The power board of a small racing drone lies flat above the frame's deck, and the battery strap runs across the deck underneath it. Design the supports that hold the board down and keep the strap free; two per craft, 200 a year.

From the board's centre, x lengthwise: the board is 68 x 17 mm. The strap is 15 mm wide and 1 mm thick, centred on x = 0, and it must slide whenever the battery is changed. The arm wires are soldered along both long edges of the board, 6.5 mm from the centre line, and the battery's two leads at x = 31; a few thin wires join further in. The stack above allows the board's underside to be no more than 2 mm off the deck.

Board and receiver together weigh up to 12 g and see 20 g in a crash. The deck is flat and lacquered.

Two pads, one each side of the strap, leave it a clear tunnel. I make them 1.5 mm thick, so the 1 mm strap has 0.5 mm above it and the board stays under the 2 mm limit.

Each pad is 20 x 9 mm and sits centred 18 mm from the middle of the board. Its inner end is then 8 mm out, 0.5 mm clear of the strap's edge. The 9 mm width keeps the foam 2 mm inside the line of the arm wires' joints, and its outer end stops 3 mm short of the battery joints' centres. These joints take the most heat from the iron.

The crash load is 0.012 x 196 = 2.4 N on 360 mm² of foam, under 7 kPa. Foam with adhesive on both faces holds that without screws through the board. The pads are laser-cut with 1 mm corners.

The model, in build123d:

```python
"""Power board pad, drawn about its own centre with its underside at z = 0; the two sit at x = 18 and -18 from the board's centre."""

from build123d import *

POWER_PAD = (20, 9, 1.5)
BOARD_R = 1
size = POWER_PAD
radius = BOARD_R

with BuildPart() as part:
    with BuildSketch() as outline:
        RectangleRounded(size[0], size[1], radius)
    extrude(outline.sketch, size[2])

result = part.part
```
